Customers screw their camera gimbals to this piece under a drone; we need 60 a year. The gimbal's top is 40 mm round, with four M4 screws on a 30 mm circle, and loads the piece with up to 75 N in a hard landing.

Its upper face, the datum, lies against a plate with four M3 clearance holes in a square of 30 mm. The belly's outer skin is 6.7 mm lower and has a round opening of 58 mm; the piece sways a little in it on rubber and must not touch. The gimbal needs at least 20 mm of space below the skin. A round connector, 19.8 mm in body and 15 mm long, with a 24 mm flange on top, brings the supply. It has to face down, with room for its leads above.

Everything is round about one axis, so it is turned from 6061 bar from both ends, then drilled and tapped in a jig.

The upper square puts its M3 threads 21.2 mm from the axis, so the flange is 50 mm across, which leaves 4 mm to the belly's opening. Below 12 mm the body narrows to the gimbal's 40 mm. With 32 mm of height the gimbal's seat lies 25 mm under the skin.

From above, a cup 34 mm wide and 16 deep takes the connector's flange and leads, and saves weight. A 20 mm bore runs on from its floor to the lower face and holds the connector's body, which is potted in.

The lower 16 mm are left solid round that bore for the M4 threads, 8 mm deep, with 3 mm of metal on either side of each. At 75 N a screw carries only 19 N, so the interfaces set the sizes, not the load.

The model, in CadQuery:

```python
"""Payload mount. Hangs from z = 0; a gimbal is screwed to its lower face."""

import cadquery as cq

PAYLOAD_SCREWS = 30
PAYLOAD_FLANGE, PAYLOAD_FLANGE_H, PAYLOAD_D, PAYLOAD_H, PAYLOAD_BORE, PAYLOAD_CUP, GIMBAL_SCREWS = 50, 12, 40, 32, 20, 34, 30
PAYLOAD_CUP_H, PAYLOAD_THREAD, PAYLOAD_DRILL, GIMBAL_THREAD, GIMBAL_DRILL = 16, 7, 9, 8, 11


def tapped(places, d, depth, drill, pitch):
    """Blind tapped holes, as a solid to cut, down from places."""
    thread = places.circle(d / 2).extrude(-depth)
    return thread.union(places.circle((d - pitch) / 2).extrude(-drill))


mount = (
    cq.Workplane("XZ")
    .polyline([
        (PAYLOAD_CUP / 2, 0),
        (PAYLOAD_CUP / 2, -PAYLOAD_CUP_H),
        (PAYLOAD_BORE / 2, -PAYLOAD_CUP_H),
        (PAYLOAD_BORE / 2, -PAYLOAD_H),
        (PAYLOAD_D / 2 - 1, -PAYLOAD_H),
        (PAYLOAD_D / 2, 1 - PAYLOAD_H),
        (PAYLOAD_D / 2, -PAYLOAD_FLANGE_H),
        (PAYLOAD_FLANGE / 2, -PAYLOAD_FLANGE_H),
        (PAYLOAD_FLANGE / 2, 0),
    ])
    .close()
    .revolve(360, (0, 0, 0), (0, 1, 0))
)

top = cq.Workplane("XY")
bottom = cq.Workplane(cq.Plane(origin=(0, 0, -PAYLOAD_H), xDir=(1, 0, 0), normal=(0, 0, -1)))
mount = mount.cut(tapped(top.rarray(PAYLOAD_SCREWS, PAYLOAD_SCREWS, 2, 2), 3, PAYLOAD_THREAD, PAYLOAD_DRILL, 0.5))
mount = mount.cut(tapped(bottom.polarArray(GIMBAL_SCREWS / 2, 0, 360, 4), 4, GIMBAL_THREAD, GIMBAL_DRILL, 0.7))

result = mount
```
